This is the lid of a hospital robot's column. It closes the top against dust and dripping disinfectant, and it is the surface people see and wipe.

- The column's sheet sleeve is 300 x 550 mm outside, with 30 mm corner radii. The lid continues that outline, with a small gap above the sleeve's edge.
- Four hexagonal spacers, 8 mm across flats and threaded M5, end 87 mm above the sleeve's edge. They stand 105 mm to each side and 225 mm to front and back of the column's centre.
- Load: a resting hand.
- No sharp edges or dirt traps.
- Two a year. There is no money for metal moulds, and the shop can't print anything longer than 350 mm.

At 550 mm the lid is too long for the printer, and two a year won't pay for an injection mould. Vacuum forming ABS needs only one simple male tool, and the tool side gives a true inner face where the lid sits on its spacers.

The shell is 89 mm high and stands 1 mm above the sleeve, so the spacers carry it and the sheet edge doesn't. But this leaves a 1 mm slit all round, with no lap behind it: left open, it would let in dust, and disinfectant that runs down the lid's sides. So once the lid is screwed down, the slit is filled flush with neutral-cure silicone, which a knife opens again for service. The wall is drawn at 3 mm, but the sheet must start at 5 mm: the lid has 1.8 times the area of its footprint, so 3 mm stock would thin to about 1.7 mm on average. 5 mm stock leaves about 2.8 mm, more on top and less down the sides. The sides lean in by 3° so that the shell lifts off the tool after it has shrunk on. The upper edge is rounded to 22 mm: the sheet draws over it without a sharp thin corner, and a cloth wipes it clean.

Four 5.5 mm holes in the top, drilled after trimming, take M5 screws straight into the spacers. The screws press the ABS against solid metal, so tightening them doesn't bow the lid.

The part in CadQuery (millimetres):

```python
"""Column cap. z = 0 is its foot, 1 mm above the sleeve's edge; the front is toward -y, and the column's centre is at y = -5.

Once the cap is screwed down, neutral-cure silicone fills the gap under its foot.
"""

import math
import cadquery as cq

COLUMN_W = 300
COLUMN_R = 30
COLUMN_FRONT, COLUMN_BACK, COLUMN_TOP = -280, 270, 1660
CAP_FOOT = 1570
EDGE_R, COVER_WALL = 22, 3
CAP_POSTS = [(x, y) for x in (-105, 105) for y in (-230, 220)]
CLEAR = {1.6: 1.8, 2: 2.4, 3: 3.4, 4: 4.5, 5: 5.5, 6: 6.6, 8: 9, 10: 11, 12: 13.5}


def plan(front, back, inset=0):
    return (
        cq.Sketch()
        .rect(COLUMN_W - 2 * inset, back - front - 2 * inset)
        .vertices()
        .fillet(COLUMN_R - inset)
    )


def crowned(sketch, z0, z1, r, taper=0):
    """A solid with a rounded upper edge."""
    return (
        cq.Workplane("XY", origin=(0, (COLUMN_FRONT + COLUMN_BACK) / 2, z0))
        .placeSketch(sketch)
        .extrude(z1 - z0, taper=taper)
        .faces(">Z")
        .edges()
        .fillet(r)
    )


def cap_body(inset, below=0):
    return crowned(
        plan(COLUMN_FRONT, COLUMN_BACK, inset - below * math.tan(math.radians(3))),
        -below,
        COLUMN_TOP - CAP_FOOT - 1 - inset,
        EDGE_R - inset,
        taper=3,
    )


cap = (
    cap_body(0)
    .cut(cap_body(COVER_WALL, 1))
    .faces(">Z")
    .workplane(origin=(0, 0, 0))
    .pushPoints(CAP_POSTS)
    .hole(CLEAR[5], 2 * COVER_WALL)
)

result = cap
```
